Behind the body of a robotic pool cleaner, above its rear brush, a panel hides the tub's end wall. It comes off for repairs with a screwdriver. Measure from the floor at the machine's centre, x forward and z up, in mm.

- The outer face continues the supplied body skin, from about x −194 low down to x −156 at the top.
- Side covers begin at y ±121 and the upper frame at z 183, each with a seam of 0.5.
- The brush below is 84 across, on an axis at x −173, z 42, and must turn freely.
- Two bosses of the tub end at x −144, y ±92, z 165, and take thread-forming 3.5 screws with heads under 7 across.
- It carries only knocks and handling.
- Pool water, full sun; 25,000 a year.

Sun decides the material, ASA, and the curved face makes it an injection moulding with a 2.5 mm wall.

The panel is 241.5 mm wide, which leaves half of each 0.5 mm seam to the side covers. Its lower edge is at z 88. The brush reaches z 84, so 4 mm remain.

The tub's bosses end well inside the skin. Two hollow wells therefore reach in to them, 11.5 mm across at the boss, with a 2 mm floor under the screw head. Their 7.3 mm bore takes head and screwdriver. The holes are 3.9 mm, which gives the 3.5 mm screws some play to set the seams even.

Nine slots, each 68 × 3.5 mm, lie in three rows across the face. Both mould halves meet in them, so they need no slides.

The part in build123d (millimetres):

```python
"""Rear panel."""

import functools
import math
from bisect import bisect
from build123d import *

WALL = 2.5
SEAM = 0.5          # gap between two covers
STATIONS = {3: (-1, 0, 1), 7: (-1, -0.8, -0.5, -0.18, 0.27, 0.65, 1)}
RINGS = [
    (-200, 200, 188, 20, (-44, -44, -44)),
    (-200, 200, 188, 20, (-28, -28, -28)),
    (-200, 200, 188, 20, (-12, -12, -8, -4, -8, -12, -12)),
    (-200, 200, 188, 20, (1, 3, 16, 25, 16, 5, 1)),           # skirt
    (-200, 200, 188, 20, (9, 12, 29, 41, 29, 16, 9)),
    (-201, 201, 188, 20, (14, 17, 35, 47, 35, 21, 14)),       # foot of the arch
    (-208, 208, 200, 20, (20, 24, 42, 55, 43, 29, 20)),       # its lower crest
    (-210, 210, 202, 18, (30, 34, 53, 66, 54, 40, 30)),
    (-211, 211, 203, 16, (45, 51, 74, 90, 75, 57, 45)),
    (-207, 207, 202, 14, (59, 66, 96, 114, 95, 73, 59)),
    (-204, 204, 201, 13, (67, 74, 106, 126, 104, 81, 67)),    # its upper crest
    (-199, 198, 194, 10, (79, 84, 113, 132, 111, 89, 79)),
    (-188, 193, 190, 7.5, (102, 107, 130, 146, 126, 109, 104)),  # aprons over the rollers
    (-160, 169, 187, 4.6, (123, 133, 150, 160, 148, 128, 117)),
    (-157, 168, 186, 3.7, (150, 158, 167, 173, 166, 147, 132)),
    (-156, 167, 185, 3.4, (178, 184, 147)),                   # foot of the band
    (-154, 166, 184, 3.4, (198, 198, 164)),
    (-150, 163, 179, 3.3, (216, 214, 182)),
    (-140, 153, 167, 3.2, (231, 226, 198)),
    (-124, 135, 147, 3.0, (242, 236, 215)),
    (-101, 109, 117, 2.7, (250, 245, 230)),
    (-76, 81, 85, 2.4, (255, 251, 241)),
    (-50, 52, 54, 2.1, (257.5, 255, 249.5)),
    (-24, 24, 24, 2, (258.5, 256.5, 254.5)),
]
SPOKES = (0, 0.22, 0.44, 0.62, 0.76, 0.86, 0.94)   # where each eighth of a ring is sampled
BAND_FOOT = [(-215, 183), (-105, 183, 400), (-50, 188), (0, 188), (55, 177), (128, 144, 130), (215, 140)]
REAR_HALF = 121
LIP_Z = 88          # lower edge of the aprons
CLEAR = {2.9: 3.2, 3.5: 3.9, 4.2: 4.6}
REAR_SCREW = (92, 165)
REAR_BOSS_X = -144
LOUVRE_Z, LOUVRE_H, LOUVRE_SPANS = (108, 115, 122), 3.5, ((-108, -40), (-34, 34), (40, 108))


def through(xs, ys, x):
    """The value at x on a smooth curve through (xs, ys) that never overshoots them."""
    rates = [(b - a) / (q - p) for a, b, p, q in zip(ys, ys[1:], xs, xs[1:])]
    slopes = [rates[0], *(2 * p * q / (p + q) if p * q > 0 else 0 for p, q in zip(rates, rates[1:])), rates[-1]]
    k = min(max(bisect(xs, x) - 1, 0), len(xs) - 2)
    h = xs[k + 1] - xs[k]
    t = (x - xs[k]) / h
    return (1 + 2 * t) * (1 - t) ** 2 * ys[k] + t * (1 - t) ** 2 * h * slopes[k] + t * t * (3 - 2 * t) * ys[k + 1] + t * t * (t - 1) * h * slopes[k + 1]


def slab(x0, x1, y0, y1, z0, z1):
    return Solid.make_box(abs(x1 - x0), abs(y1 - y0), abs(z1 - z0), Plane((min(x0, x1), min(y0, y1), min(z0, z1))))


def post(at, way, d, length, draft=0.0):
    """A round boss, pin or core pin of diameter d at its root."""
    plane = Plane(at, z_dir=way)
    return Solid.make_cone(d / 2, d / 2 - length * math.tan(math.radians(draft)), length, plane) if draft else Solid.make_cylinder(d / 2, length, plane)


def left(shape):
    return shape.mirror(Plane.XZ)


X, Y, Z = Vector(1, 0, 0), Vector(0, 1, 0), Vector(0, 0, 1)


def ring_point(ring, u, v):
    rear, front, half, full, heights = ring
    size = (abs(u) ** full + abs(v) ** full) ** (1 / full)
    u, v, stations = u / size, v / size, STATIONS[len(heights)]
    z = through(stations, heights, u) if len(heights) > 3 else heights[1] + (heights[2] - heights[0]) / 2 * u + ((heights[2] + heights[0]) / 2 - heights[1]) * u * u
    return Vector((front + rear) / 2 + (front - rear) / 2 * u, -half * v, z)


@functools.cache
def skin_net():
    """Points and outward normals of the skin's right half, two rows to a ring."""
    eighth = [*SPOKES, 1]
    quarter = [(1, s) for s in eighth] + [(s, 1) for s in SPOKES[::-1]]
    ways = quarter + [(-u, v) for u, v in quarter[-2::-1]]

    def column(u, v):
        """Up the body: a curve that the rings steer."""
        steer = [ring_point(ring, u, v) for ring in RINGS]
        steer = [steer[0] * 2 - steer[1], *steer, steer[-1] * 2 - steer[-2]]
        points = []
        for a, b, c, d in zip(steer, steer[1:], steer[2:], steer[3:]):
            points += [((a + b * 4 + c) / 6, c - a), ((a + b * 23 + c * 23 + d) / 48, (c - b) * 5 + d - a)]
        return points + [(steer[-2], steer[-1] - steer[-3])]

    columns = []
    for u, v in ways:
        before, here, after = (column(u - turn * v, v + turn * u) for turn in (-0.01, 0, 0.01))
        columns.append([(p, up.cross(b[0] - a[0]).normalized()) for a, (p, up), b in zip(before, here, after)])
    return list(zip(*columns))


@functools.cache
def skin(depth=0.0):
    """The body as one solid, this far under its outer face."""
    net, wires, runs = skin_net(), [], [0.0]
    middle = [p for p, n in net[len(net) // 2 - 4]]
    for a, b in zip(middle, middle[1:]):
        runs.append(runs[-1] + (b - a).length)
    for k, row in enumerate(net):
        points = [p - n * depth for p, n in row]
        if k == 0:
            points = [Vector(p.X, p.Y, RINGS[0][4][0] - depth) for p in points]
        if k == len(net) - 1:
            points = [p - Z * depth for p, n in row]
        half = Edge.make_spline(points, [Y * (points[1].Y / runs[1]), Y * (points[-2].Y / (runs[-2] - runs[-1]))], parameters=runs, scale=False)
        wires.append(Wire([half, left(half)]))
    return Solid.make_loft(wires)


@functools.cache
def make_rear_panel():
    y, z = REAR_SCREW
    with BuildPart() as room:
        add(skin(WALL))
        add([post((REAR_BOSS_X, s * y, z), -X, 11.5, 20, -1) for s in (1, -1)], mode=Mode.SUBTRACT)
    with BuildPart() as panel:
        add(slab(-230, -130, -REAR_HALF + SEAM / 2, REAR_HALF - SEAM / 2, LIP_Z, BAND_FOOT[0][1] - SEAM / 2))
        add([slab(-230, -130, y0, y1, height - LOUVRE_H / 2, height + LOUVRE_H / 2) for height in LOUVRE_Z for y0, y1 in LOUVRE_SPANS], mode=Mode.SUBTRACT)
        add(skin(), mode=Mode.INTERSECT)
        add(room.part, mode=Mode.SUBTRACT)
        for s in (1, -1):   # screw wells
            add([post((REAR_BOSS_X - 2, s * y, z), -X, 7.3, 20, -1), post((REAR_BOSS_X + 1, s * y, z), -X, CLEAR[3.5], 5)], mode=Mode.SUBTRACT)
    return panel.part


result = make_rear_panel()
```
